Design the upper rear skin of a serving robot's base, 2,000 a year. It surrounds the edge of a deck of 468 × 482 mm, 4 mm thick, and rises 73 mm over it. At the deck's underside it continues a lower skirt of 478 × 492 mm; at the top it frames a flat cover and its 3 × 5 mm sponge seal. Heights count from the deck's top, x and y from the robot's centre. Four pillars, 65 mm high, carry it at (±204, 112) and (±182, 183) with M4 threads. A front skin meets it at a seam that slants from y = -22 at the deck to -40 at the top. The mast's pedestals need the inside clear for y = ±62. A panel with switch and socket must be reached through a 124 × 44 mm opening at the back, 33 mm up. Soup runs down the outside, and chairs knock against it.

This skin needs seats, lugs and a seal groove as well as a surface, so at this volume I mould it in ABS with a 2.5 mm wall. The flanks draw in by 12 mm from bottom to top, about 9 degrees, which releases the part from the mould without visible draft.

A ledge, 2.5 mm thick, runs inside near the top and lies on the pillars, with lugs of 13 mm radius round the screws. Above it a thin rim holds the sponge, and a 3 mm high rib carries the cover, so the cover's height doesn't depend on the sponge. The ledge stops at y = 68 and leaves the pedestals free.

The hatch opens backward, across the mould's draw, so it takes a slide. The same slide forms a hood round the opening, which leads drips past the switch and socket. At the seam each skin keeps back 0.25 mm, which makes a 0.5 mm joint.

CAD program (build123d, mm):

```python
"""Rear shell. Here z counts from the floor; the deck's top lies at z = 158."""

import functools
import math
from build123d import *

def tan(degrees):
    return math.tan(math.radians(degrees))


def pair(x, y):
    return [(-x, y), (x, y)]


WALL = 2.5
DRAFT = 1
GAP = 0.5
CLEAR = {3: 3.4, 3.5: 3.9, 4: 4.5, 5: 5.5, 6: 6.6}  # ISO 273 medium
BASE_W, BASE_D = 486, 500
CORNER_R, FRONT_R, FLANK_R = 105, 900, 1500
DECK_Z = 154
TOP_Z = 231
WAIST, SHOULDER = 4, 16  # how far the shells have drawn in at the deck and at the top
SHELL_LEDGE = 26
RIM = 1.8
SEAT_RIB = 1.5
SHELL_SEAM = (-22, DECK_Z), (-40, TOP_Z)  # y and z of its ends
RECESS_Y, RECESS_Z, RECESS_W, RECESS_LEAN, RECESS_FLARE = -222, 201, 88, 25, 2.4
WINDOW_Z = 213
WINDOW_W = 68
WINDOW_H = 17
HATCH_Z, HATCH_W, HATCH_H, HOOD_Y, HOOD_LEAN = 191, 124, 44, 240.5, 12
DECK_T = 4
DECK_TOP = DECK_Z + DECK_T
PILLAR_L = 65
LEDGE_Z = DECK_TOP + PILLAR_L
SHELL_PILLARS = pair(182, -183) + pair(204, -112) + pair(204, 112) + pair(182, 183)
MAST_GAP = 136  # the shells' ledge stops short of the pedestals
PANEL_Y = 233


def outline(points):
    """A face through corners (x, y) or (x, y, radius)."""
    spots = [Vector(*p[:2]) for p in points]
    radii = [p[2] if len(p) > 2 else 0 for p in points]
    if sum(a.cross(b).Z for a, b in zip(spots, spots[1:] + spots[:1])) < 0:
        spots, radii = spots[::-1], radii[::-1]
    corners = []
    for before, here, after, r in zip(spots[-1:] + spots, spots, spots[1:] + spots[:1], radii):
        u, v = (before - here).normalized(), (after - here).normalized()
        half = math.radians(u.get_angle(v)) / 2
        reach = r / math.tan(half)
        corners.append((here + u * reach, here + (u + v).normalized() * (r / math.sin(half) - r), here + v * reach) if r else (here,))
    edges = []
    for corner, following in zip(corners, corners[1:] + corners[:1]):
        if len(corner) == 3:
            edges.append(Edge.make_three_point_arc(*corner))
        if (corner[-1] - following[0]).length > 1e-6:
            edges.append(Edge.make_line(corner[-1], following[0]))
    return Face(Wire(edges))


def prism(face, plane, start, end):
    return Solid.extrude(plane.offset(start) * face, plane.z_dir * (end - start))


def holes(spots, d, start, end, plane=Plane.XY):
    """Plain holes in the part that is being built."""
    add([Solid.make_cylinder(d / 2, end - start, Plane(plane.from_local_coords((*p, start)), z_dir=plane.z_dir)) for p in spots], mode=Mode.SUBTRACT)


def base_plan(inset, nose=0):
    """The base from above: four gently bowed sides and four round corners."""
    flank = Vector(BASE_W / 2 - FLANK_R, 0)
    right = []
    for way, half in ((-1, BASE_D / 2 + nose), (1, BASE_D / 2)):
        end = Vector(0, way * (half - FRONT_R))
        a, b, c = FLANK_R - CORNER_R, FRONT_R - CORNER_R, (end - flank).length
        swing = math.degrees(math.acos((a * a + c * c - b * b) / (2 * a * c)))
        centre = flank + (end - flank).normalized().rotate(Axis.Z, way * swing) * a
        u, v = (centre - end).normalized(), (centre - flank).normalized()
        right += [centre + w * (CORNER_R - inset) for w in (u, (u + v).normalized(), v)][::-way]
    right.insert(3, Vector(BASE_W / 2 - inset, 0))
    ring = right + [Vector(0, BASE_D / 2 - inset)] + [Vector(-p.X, p.Y) for p in right[::-1]] + [Vector(0, inset - nose - BASE_D / 2), right[0]]
    return Face(Wire([Edge.make_three_point_arc(*ring[k:k + 3]) for k in range(0, 16, 2)]))


def base_loft(rows):
    """A solid through rows of height, inset and nose."""
    return Solid.make_loft([Pos(0, 0, z) * base_plan(*rest).outer_wire() for z, *rest in rows], ruled=True)


def past_seam(seam, way, gap=GAP / 2):
    """All that lies before (-1) or behind (1) a slanting seam in the flanks."""
    (y0, z0), (y1, z1) = seam
    line = [(y0 + (y1 - y0) * (z - z0) / (z1 - z0) + way * gap, z) for z in (z0 - 5, z1 + 5)]
    return prism(outline(line + [(way * BASE_D, z) for _, z in line[::-1]]), Plane.YZ, -BASE_W, BASE_W)


def recess_plan(grow):
    x, y, deep = RECESS_W / 2 + grow / 4, RECESS_Y + grow, 30
    return outline([(-x, y, 6), (x, y, 6), (x + deep * RECESS_FLARE, y - deep), (-x - deep * RECESS_FLARE, y - deep)])


@functools.cache
def shoulder_body(wall=0, top=TOP_Z):
    """The upper part of the base, with the camera's recess."""
    with BuildPart() as body:
        add(base_loft([(z, wall + WAIST + (SHOULDER - WAIST) * (z - DECK_Z) / (TOP_Z - DECK_Z)) for z in (DECK_Z + GAP - bool(wall), top)]))
        drop = TOP_Z - RECESS_Z + wall
        floor = Pos(0, -drop * tan(RECESS_LEAN), RECESS_Z - wall) * recess_plan(1.1 * wall)
        add(Solid.extrude(floor, Vector(0, tan(RECESS_LEAN), 1) * (drop + 2)), mode=Mode.SUBTRACT)
    return body.part


def shell_opening(way):
    """The camera's window in front, the service hatch behind."""
    z, w, h, r = (WINDOW_Z, WINDOW_W, WINDOW_H - 2, WINDOW_H / 2 - 1.5) if way < 0 else (HATCH_Z, HATCH_W, HATCH_H, 6)
    with BuildPart() as opening:
        with BuildSketch(Plane((0, -way * (RECESS_Y + 2), z), x_dir=(1, 0, 0), z_dir=(0, way, 0))):
            RectangleRounded(w, h, r)
        extrude(amount=90, taper=-DRAFT)
    return opening.part


def hatch_hood():
    """Leads what runs down the back past the service hatch"""
    with BuildPart() as hood:
        with BuildSketch(Plane((0, PANEL_Y - 3, HATCH_Z), x_dir=(1, 0, 0), z_dir=(0, 1, 0))):
            RectangleRounded(HATCH_W + 2 * WALL, HATCH_H + 2 * WALL, 6 + WALL)
        extrude(amount=20, taper=DRAFT)
        split(bisect_by=Plane((0, HOOD_Y, HATCH_Z), z_dir=(0, 1, -tan(HOOD_LEAN))), keep=Keep.BOTTOM)
        add(shoulder_body(WALL / 2), mode=Mode.SUBTRACT)
    return hood.part


def top_plan(inset):
    """The top of the base from above, so far inside its edge."""
    return base_plan(SHOULDER + inset) - recess_plan(inset)


def inside_ledge(grow):
    return top_plan(SHELL_LEDGE - SHOULDER - grow)


def cover_seat():
    """A rib on the shells' ledge, on which the covers lie"""
    low, top = LEDGE_Z + WALL, TOP_Z - WALL
    lean = (top - low) * tan(DRAFT)
    with BuildPart() as rib:
        for foot, tip, mode in ((GAP + SEAT_RIB, GAP + SEAT_RIB - lean, Mode.ADD), (GAP, GAP + lean, Mode.SUBTRACT)):
            loft([Pos(0, 0, low) * inside_ledge(foot), Pos(0, 0, top) * inside_ledge(tip)], ruled=True, mode=mode)
    return rib.part


way = 1

seat = SHOULDER + RIM
with BuildPart() as rebate:  # for the top cover
    add(base_loft([(LEDGE_Z + WALL, seat + 0.2), (TOP_Z + 1, seat)]))
    add(Solid.extrude(Pos(0, 0.3, LEDGE_Z) * recess_plan(RIM), (0, -0.3, 10)), mode=Mode.SUBTRACT)
with BuildPart() as shell:
    add(shoulder_body())
    add(shoulder_body(WALL, LEDGE_Z), mode=Mode.SUBTRACT)
    add(rebate.part, mode=Mode.SUBTRACT)
    add(cover_seat())
    with BuildSketch(Plane.XY.offset(LEDGE_Z)):  # the ledge, with lugs and with gaps for the mast
        add(base_plan(seat + GAP))
        Rectangle(BASE_W, MAST_GAP, mode=Mode.INTERSECT)
        add(inside_ledge(0))
        with Locations(SHELL_PILLARS):
            Circle(13, mode=Mode.SUBTRACT)
    extrude(amount=TOP_Z - LEDGE_Z, mode=Mode.SUBTRACT)
    holes(SHELL_PILLARS, CLEAR[4], LEDGE_Z, TOP_Z)
    add(past_seam(SHELL_SEAM, way), mode=Mode.INTERSECT)
    if way > 0:
        add(hatch_hood())
    add(shell_opening(way), mode=Mode.SUBTRACT)

result = shell.part
```
